- Deck inside a robot joint, for a tube bearing, two encoder heads, a brake solenoid and a circuit board. Its 143 mm housing is dry.
- Datum: bearing axis, 0° toward the cables, angles anticlockwise seen from the rear. Bearing: 37 mm outside, 4 mm wide, with a 39 × 1 mm flange at the rear.
- Encoder rings 50 mm across turn behind and in front; gap to the heads 0.5 mm. Each head has 2 mm pegs at radii 28 and 35.5 and two M2.5 screws at 32.5, 6.5 mm either side. Rear head at 270°, front head at 315°.
- Solenoid: M8 × 0.75 nose, 4 mm long, radius 37.5, 180°.
- On radius 65: M3 supports in front at 25, 110, 206 and 335°; board supports behind at 68, 160 and 290°; 7 mm hexagon pillars pass at 45, 135, 225 and 315°.
- Cable clip: 22 mm wide, from 60.25 mm outward. Encoder leads pass the edge at 270°.
- The board sheds heat into it.
- 1600 a year, two per robot.

Everything lies in one plane, and both the bearing and the solenoid's nose are 4 mm long. A flat 4 mm sheet therefore does the job. I choose 5052-H32, which also spreads the board's heat. A laser cuts the 138 mm ring with its open notches for pillars, cable clip and leads.

A laser edge isn't good enough for a 0.5 mm encoder gap. The bearing's seat is bored to 37.04 mm for a bonded fit, with a 1 mm recess for its flange, and the peg holes are reamed true to it within 0.05 mm. The heads then need no setting.

The four support holes are 3.4 mm for M3. This play lets the bearing centre the plate on the tube before the screws are tightened, so the supports can't force the bearing sideways. Board supports, encoder screws and solenoid go into threads in the plate, which saves nuts in a crowded joint.

CAD program (OpenSCAD, mm):

```openscad
// Shoulder carrier plate. It holds both read heads and the output tube's rear bearing, which is bonded in, with its flange in a recess; that bearing centres the plate before its screws are tightened.

$fn = 96;
eps = 0.01;

CLEARANCE = 3.4;  // ISO 273, medium, for the M3 posts
SLIP = 0.02;  // a side: spigots and bonded seats
PIN_LEAD_IN = 0.3;
WALL = 4.5;
CHANNEL = 20;  // width of the cable channel beside the stator
CLUTCH_WIDTH = 5;
CATCH_OFFSET = 3;  // to the solenoid's axis
BLOCK_BOSS = 7.5;
SOLENOID_NOSE = 8;
POST = 3;
PILLAR_FLATS = 7;
CARRIER = 4;

READER_DEPTH = 12;
READER_GAP = 0.5;
READER_PITCH = 13;
READER_SCREW = 2.5;
READER_APART = 45;
READER_PEG = 2;
READER_PEGS = [2.5, 10];

// Shoulder module
r = 76;
stator = 55;
journal = 22.5;
steady_r = 18.5;
rim = 19.5;  // the steady bearing's flange
height = 1;
brake_turn = 180;
reader_turn = 270;
notch_turn = 270;
post_circle = 65;
pillars = [45, 135, 225, 315];
carrier_posts = [25, 110, 206, 335];
board_posts = [68, 160, 290];
power_lead = 6;

clutch_seat = journal - 1.5;
clutch_r = clutch_seat + CLUTCH_WIDTH;
catch = clutch_r + 1 + BLOCK_BOSS;
solenoid = catch + CATCH_OFFSET;
track = journal + 2.5;
room = r - WALL;
board_r = post_circle + 4;
way = (stator + 4 + room) / 2;  // the harness passes the stator here

module polar(r, angle) {
    rotate([0, 0, angle]) translate([r, 0, 0]) children();
}

module bore(d) {
    translate([0, 0, -eps]) cylinder(d = d, h = CARRIER + 2 * eps);
}

module rounded_rectangle(x, y, r) {
    offset(r = r) square([x - 2 * r, y - 2 * r], center = true);
}

module slot(length, width) {
    hull()
        for (side = [-1, 1])
            translate([side * length / 2, 0]) circle(d = width);
}

module lead_notch() {
    translate([way - power_lead / 2 - 2 + 40 / 2, 0])
        rounded_rectangle(40, CHANNEL + 2, 2);
}

// A ring with notches for the leads and the cap's pillars, and a hole at the solenoid.
module deck_outline() {
    difference() {
        circle(board_r, $fn = 288);
        circle(steady_r + SLIP, $fn = 192);
        lead_notch();
        polar(board_r, notch_turn) rounded_rectangle(8, 6, 1.5);
        polar(solenoid, brake_turn) circle(d = SOLENOID_NOSE);
        for (a = pillars)
            polar(post_circle + 5, a) slot(10, PILLAR_FLATS + 2);
    }
}

// The recess for the bearing's flange, and the lead-in of its seat.
module bearing_recess() {
    seat = steady_r + SLIP;
    translate([0, 0, CARRIER - height])
        rotate_extrude($fn = 192)
            polygon([
                [0, -PIN_LEAD_IN - 0.1],
                [seat - 0.1, -PIN_LEAD_IN - 0.1],
                [seat + PIN_LEAD_IN, 0],
                [rim + 0.25, 0],
                [rim + 0.25, height + eps],
                [0, height + eps]
            ]);
}

// The output encoder's head stands on the carrier plate, and the motor encoder's hangs under it.
module reader_holes() {
    for (turn = [reader_turn, reader_turn + READER_APART])
        polar(track + READER_GAP, turn) {
            for (x = READER_PEGS)
                translate([x, 0, 0]) bore(READER_PEG + SLIP);
            for (side = [-1, 1])
                translate([READER_DEPTH / 2 + 1, side * READER_PITCH / 2, 0])
                    bore(READER_SCREW);
        }
}

difference() {
    linear_extrude(CARRIER) deck_outline();
    bearing_recess();
    reader_holes();
    for (a = carrier_posts)
        polar(post_circle, a) bore(CLEARANCE);
    for (a = board_posts)
        polar(post_circle, a) bore(POST);
}
```
